Five a year of a small roof for a drone's electronics stack. It carries two radios and keeps one of them cool. Measure from the centre of the stack.

- Below: four standoffs, M3 thread, on a square of 30.5 mm. The screws need 3 mm of thread.
- Under the roof: a video transmitter, 23 x 20 x 3 mm, drawing 14.8 V and 0.3 A. Its 17 mm square metal can touches the roof through a 1 mm thermal pad.
- On the roof: a receiver, 31 mm long in x, 21 wide and 4.5 high.
- A single 2.5 mm cable tie, looped across y, should hold both radios.
- Air passes over the stack in flight.

The transmitter turns up to 14.8 x 0.3 = 4.4 W into heat and signal. A plastic roof would trap that, so this one is 6061-T6, 2 mm thick. It spreads the heat from the can into the moving air, and an M3 x 5 screw keeps 3 mm for the standoff.

The plate is 38 mm square, which leaves 2.1 mm of metal outside each 3.3 mm hole. The corners are rounded about the holes' centres.

Two slots, 17 x 3 mm, lie at y ±12. Their inner edges are 21 mm apart, the receiver's width, so the tie runs straight down its sides and round the transmitter beneath. The slots' length lets the tie be moved sideways. Outline, slots and holes are cut from sheet in one set-up.

The part in build123d (millimetres):

```python
"""Top plate."""

from build123d import *

PLATE_T = 2
M3_CLEAR = 3.3
STACK_PITCH = 30.5
TOP_PLATE_W, TIE_SLOT_Y, TIE_SLOT_L, TIE_SLOT_W = 38, 12, 17, 3


def both_sides(points):
    return [(side * x, y) for x, y in points for side in (1, -1)]


def four_ways(points):
    return [(x, end * y) for x, y in both_sides(points) for end in (1, -1)]


STACK_HOLES = four_ways([(STACK_PITCH / 2, STACK_PITCH / 2)])

with BuildPart() as plate:
    with BuildSketch():
        RectangleRounded(TOP_PLATE_W, TOP_PLATE_W, (TOP_PLATE_W - STACK_PITCH) / 2)
        with Locations((0, TIE_SLOT_Y), (0, -TIE_SLOT_Y)):
            SlotOverall(TIE_SLOT_L, TIE_SLOT_W, mode=Mode.SUBTRACT)
    extrude(amount=PLATE_T)
    with Locations(*STACK_HOLES):
        Hole(M3_CLEAR / 2)

result = plate.part
```
